It ties together the top of a robot's frame and takes up to 800 N upward when the lift meets its buffers round two guide shafts. From the mast's axis, front toward −y, in mm: posts, M6, (±70, ±162); 16 mm shafts ending 3.5 below its upper face, M8, (0, ±112); drum bushes, 18 outside, (±150.9, −90.6); screw bush, 10, (46, −112); M8 × 1 threads for switches, (±166.3, −64.9) and (±135.4, −116.4); M4 threads, (±75, ±75) and (±139.9, −20.6); 5 mm pins, (±180, −46); M5 handle screws, (±167.6, 74.3) and (±180.5, 32.2); cable grommets, 18 × 38 at (±48, 150) and 74 × 20 at (0, −161). A 181.6 mm tube passes the middle, and a 61 mm wide cup reaches back to y = −180. Shells of 199 mm inside radius are held by M3 screws at 16° either side of the front and 8° either side of the rear. The rear shell slides on from behind, and its front edges stand 394 mm apart inside. Yearly need: 300.

Nearly everything here is a position in one plane, so a laser-cut plate suits it. I choose 6 mm 6061-T6, thick enough for M4 threads and for M3 threads in its rim, with 1.5 mm of metal above and below them.

- The shafts decide how freely the lift runs. Their seats are bored to 16.01 mm, 2.5 mm deep from below, in one set-up, with a 0.4 mm lead-in. The 3.5 mm left above carries the M8 heads.
- Seats for bushes and pins are reamed.
- The middle hole is 186 mm across and clears the tube by 2.2 mm a side.
- The rim touches the shells at front and rear. Flats at ±196 mm let the rear shell slide past.
- A front notch, 68 mm wide and back to y = −176, clears the cup by at least 3.5 mm.

The part in build123d (millimetres):

```python
"""Top plate."""

import math
from build123d import *

WALL = 3  # covers
BODY_R = 202
COLLAR_SCREW_R = 106
COLLAR_SCREW_AZ = (-135, -45, 45, 135)
FIT = 0.3
FLAP_AZ = 59
HANDLE_AZ = 107
HANDLE_SPACER = (5.3, 10, 10)  # bore, outside, length: the screws clamp metal, not the shell
CLEAR = {2.9: 3.2, 3: 3.4, 3.5: 3.8, 4: 4.5, 5: 5.5, 6: 6.6, 8: 8.5, 10: 10.5}
LEAD_IN = 0.4
FRAME_T = 6
FRAME_R, FRAME_FLAT, TOP_HOLE_R = BODY_R - WALL - FIT, 196, 93
POST_X = 70
POST_Y = 162
POSTS = [(x, y) for y in (-POST_Y, POST_Y) for x in (-POST_X, POST_X)]
STOP_NOTCH = (68, -176)
REAR_LOOMS, REAR_LOOM = [(-48, 150), (48, 150)], (38, 18)
FRONT_LOOM_Y, FRONT_LOOM = -161, (74, 20)
SHELL_SCREW_AZ = ((-16, 16), (172, 188))
SHELL_THREAD = (3, 9)
SHELL_PIN_AT = (180, -46)
STOP_PIN = (5, 16)
HANDLE_BLOCK, HANDLE_BLOCK_SCREW, HANDLE_BLOCK_FACE = (60, 20, 24), 22, BODY_R - HANDLE_SPACER[2]
SHAFT_Y = 112
SHAFT_SEAT = 16.01
SHAFT_SINK = 2.5
SCREW_AT = (46, -112)
SCREW_BUSH = (8, 10, 7.5, 15)
SWITCH_D = 8
DRUM_R = 176  # from the mast to a drum's axis
CLIP = (10, 1.2, 11)
CLIP_REACH = 70
DRUM_BUSH = (16, 18, 9, 24)
TARGET_X = 30
SIDES = (-1, 1)


def sin(degrees):
    return math.sin(math.radians(degrees))


def cos(degrees):
    return math.cos(math.radians(degrees))


def polar(r, azimuth):
    return r * sin(azimuth), -r * cos(azimuth)


def around(azimuth, r=0, z=0):
    """A place at that azimuth, whose -y points outward."""
    return Rot(0, 0, azimuth) * Pos(0, -r, z)


def flat(place, points):
    """Where points of a place's xy plane lie on the floor plan."""
    return [tuple((place * Pos(*p)).position)[:2] for p in points]


def holes(points, d):
    """Round holes in the sketch that is being built."""
    with Locations(*points):
        Circle(d / 2, mode=Mode.SUBTRACT)


def under(points, z=0):
    """Places at these points, upside down; a screw there points up."""
    return [Pos(*point, z) * Rot(180, 0, 0) for point in points]


def pair(x, y=0, at=(0, 0)):
    """Two points on opposite sides of a middle."""
    return [(at[0] + s * x, at[1] + s * y) for s in SIDES]


COLLAR_SCREWS = [polar(COLLAR_SCREW_R, az) for az in COLLAR_SCREW_AZ]
HANDLE_PLACES = [around(s * HANDLE_AZ) for s in SIDES]
SHAFTS = pair(0, SHAFT_Y)
DRUMS = [around(s * FLAP_AZ, DRUM_R) for s in SIDES]
DRUM_AXES = [p for drum in DRUMS for p in flat(drum, [(0, 0)])]
FLAP_SWITCHES = [p for drum in DRUMS for p in flat(drum, pair(TARGET_X))]
CLIP_SCREWS = [(x - s * CLIP[2], y + CLIP_REACH) for s, (x, y) in zip(SIDES, DRUM_AXES)]
FRONT_THREADS, REAR_THREADS = ([around(az, BODY_R - WALL, FRAME_T / 2) * Rot(90, 0, 0) for az in azimuths] for azimuths in SHELL_SCREW_AZ)  # in the plate's rim
HANDLE_BLOCK_HOLES = pair(HANDLE_BLOCK_SCREW, 0, (0, HANDLE_BLOCK[1] / 2 - HANDLE_BLOCK_FACE))
HANDLE_BLOCK_SCREWS = [p for place in HANDLE_PLACES for p in flat(place, HANDLE_BLOCK_HOLES)]
SHELL_PINS = pair(SHELL_PIN_AT[0], 0, (0, SHELL_PIN_AT[1]))


def frame_outline():
    """The plate's outline, with the holes for posts, shafts and drum bushes and the slots for the cable grommets. The shells lie on its rim at front and rear, and the flats let the rear one pass."""
    with BuildSketch() as plan:
        SlotCenterToCenter(2 * FIT, 2 * FRAME_R, rotation=90)
        Rectangle(2 * FRAME_FLAT, 3 * FRAME_R, mode=Mode.INTERSECT)
        holes(POSTS, CLEAR[6])
        holes(SHAFTS, CLEAR[8])
        holes(DRUM_AXES, DRUM_BUSH[1])
        with Locations(*REAR_LOOMS):
            SlotOverall(*REAR_LOOM, rotation=90, mode=Mode.SUBTRACT)
        with Locations((0, FRONT_LOOM_Y)):
            SlotOverall(*FRONT_LOOM, mode=Mode.SUBTRACT)
    return plan.sketch


with BuildPart() as plate:
    with BuildSketch():
        add(frame_outline())
        with Locations((0, STOP_NOTCH[1])):
            RectangleRounded(STOP_NOTCH[0], STOP_NOTCH[0], 5, align=(Align.CENTER, Align.MAX), mode=Mode.SUBTRACT)
        holes([(0, 0)], 2 * TOP_HOLE_R)
        holes([SCREW_AT], SCREW_BUSH[1])
        holes(FLAP_SWITCHES, SWITCH_D)
        holes(COLLAR_SCREWS + CLIP_SCREWS, 4)
        holes(SHELL_PINS, STOP_PIN[0])
        holes(HANDLE_BLOCK_SCREWS, CLEAR[5])
    extrude(amount=FRAME_T)
    with Locations(*under(SHAFTS)):
        Hole(SHAFT_SEAT / 2, SHAFT_SINK)
    chamfer(plate.edges(Select.LAST).filter_by(GeomType.CIRCLE).group_by(Axis.Z)[0], LEAD_IN)
    with Locations(*FRONT_THREADS, *REAR_THREADS):
        Hole(SHELL_THREAD[0] / 2, SHELL_THREAD[1])

result = plate.part
```
